Four screw-in feet level a camera slider on uneven ground. Heights count from the floor.

- A rubber pad, 30 across and 1.5 thick, is glued underneath.
- The foot screws into an M8 thread that runs from 20 to 28 mm up, in a plate whose underside is at 20. The hole is open above.
- An M8 lock nut, 6.8 high, tightens against that underside.
- Levelling: 3 mm up and 3 mm down from this height, with at least 5 mm of thread engaged.
- Load: 40 N down, and as much sideways when the slider is pushed.
- Outdoors, dry, sometimes on damp ground.
- Quantity: 400 a year.

A round piece with a thread, 400 times a year, is lathe work. Free-cutting steel turns quickly, and bright plating protects it on damp ground.

The disc is 32 across, just over the pad, with a rim 2 high. A cone takes it up to 12 across at 8 mm, which leaves room for the lock nut above. The M8 thread ends 28 mm above the disc's face. Lowered by 3 mm, the foot still has 5.6 mm in the plate's thread. Raised by 3 mm, the nut passes partly over the neck and just clears the cone.

The neck, 6.2 across and 2.5 long, gives the threading tool a run-out. The highest stress comes with the foot lowered, at the thread's 6.5 mm root just under the nut: 40 N sideways at the floor, 16.2 mm below, gives 650 / 27 = 24 MPa, which is little for steel.

The model, in FreeCAD:

```python
"""Foot; z = 0 is the disc's underside, which the pad holds 1.5 mm above the floor."""

import FreeCAD as App
import Part
from FreeCAD import Vector

FOOT_D, FOOT_RIM, FOOT_CONE_H, FOOT_CONE_D, FOOT_H = 32, 2, 8, 12, 28
FOOT_THREAD = 8
FOOT_NECK_D = 6.2
FOOT_NECK_L = 2.5


def half_section(points):
    """The (diameter, z) half section of a round piece, to be revolved about Z."""
    corners = [Vector(d / 2, 0, z) for d, z in points]
    return Part.Face(Part.makePolygon(corners + corners[:1]))


neck_top = FOOT_CONE_H + FOOT_NECK_L
lead = (FOOT_THREAD - FOOT_NECK_D) / 2
foot = half_section([(0, 0), (FOOT_D, 0), (FOOT_D, FOOT_RIM), (FOOT_CONE_D, FOOT_CONE_H), (FOOT_NECK_D, FOOT_CONE_H), (FOOT_NECK_D, neck_top),
                     (FOOT_THREAD, neck_top), (FOOT_THREAD, FOOT_H - lead), (FOOT_NECK_D, FOOT_H), (0, FOOT_H)]).revolve(Vector(0, 0, 0), Vector(0, 0, 1), 360)

result = foot
Part.show(result)
```
